- Keeps a hinged roof wing spread in wind. It catches by itself as the wing comes down and is freed with a finger.
- Datum: x outward from the hinge line, y from the centreline of a supporting channel, z from the wing's underside.
- The latch sits under the wing, a 1.5 mm plastic sheet, 199 mm long from the hinge.
- The channel is 14 mm wide and opens downward. Its legs, 0.8 mm thick, end at z = -7, and it stops at x = 96.
- A cable tie occupies the wing's underside as far as x = 34.
- An upward gust of 7.5 N at the wing's tip is shared by two latches.
- Turning tines pass 56 mm below the wing.
- Rain, sun, daily use. 80 a year.

Two latches at about x = 90 share 7.5 x 199 / 90 = 17 N, so each hook carries 8.3 N. The hook reaches 1.7 mm under the channel's leg, past its full thickness, with 0.2 mm of play below.

The spring is an arm 3 mm thick and 8.6 mm high. It is thin sideways, where it must flex, and tall in the direction of the gust. From its root at x = 64 to the hook's near edge is 22 mm. Moving aside by 1.7 mm strains it by 1.5 x 3 x 1.7 / 22² = 1.6 %, which PA12 takes daily.

A ramp at 30 degrees to the vertical pushes the arm aside as the wing closes. The arm runs on to x = 104, beyond the channel's end, where a finger can reach it. A pad 36 mm long and 11 mm wide gives the glue its area, and the arm hangs 0.8 mm below it so that it moves freely. Printed nylon gives pad, spring and hook in one piece.

The part in build123d (millimetres):

```python
"""Wing latch. Bonded under the wing. Its arm springs under the channel's leg as the wing comes down; a finger pushes it aside."""

import math
from build123d import *

REST_W = 14
REST_H = 7
LATCH_X, LATCH_ROOT, LATCH_BARB, LATCH_END = 58, 64, (86, 94), 104  # from the hinge line
LATCH_T = 3
LATCH_PAD = (11, 2)
LATCH_PLAY = 0.5
LATCH_HOOK = 1.7
LATCH_RAMP = 30
LATCH_Y, LATCH_CATCH = REST_W / 2 + LATCH_PLAY, -REST_H - 0.2
LATCH_TOP, LATCH_LOW = -LATCH_PAD[1] - 0.8, LATCH_CATCH - 0.4 - (LATCH_HOOK + LATCH_PLAY) / math.tan(math.radians(LATCH_RAMP))

corner, hook = (Align.MIN, Align.MIN, Align.MAX), REST_W / 2 - LATCH_HOOK
with BuildPart() as latch:
    with Locations((LATCH_X, LATCH_Y, 0)):
        Box(LATCH_BARB[1] - LATCH_X, *LATCH_PAD, align=corner)
        Box(LATCH_ROOT - LATCH_X, LATCH_PAD[0], -LATCH_LOW, align=corner)
    with Locations((LATCH_ROOT, LATCH_Y, LATCH_TOP)):
        Box(LATCH_END - LATCH_ROOT, LATCH_T, LATCH_TOP - LATCH_LOW, align=corner)
    fillet(latch.edges().filter_by(Axis.Y).group_by(Axis.X)[-1], 3)
    with BuildSketch(Plane.YZ.offset(LATCH_BARB[0])):
        Polygon((LATCH_Y, LATCH_CATCH), (hook, LATCH_CATCH), (hook, LATCH_CATCH - 0.4), (LATCH_Y, LATCH_LOW), align=None)
    extrude(amount=LATCH_BARB[1] - LATCH_BARB[0])

result = latch.part
```
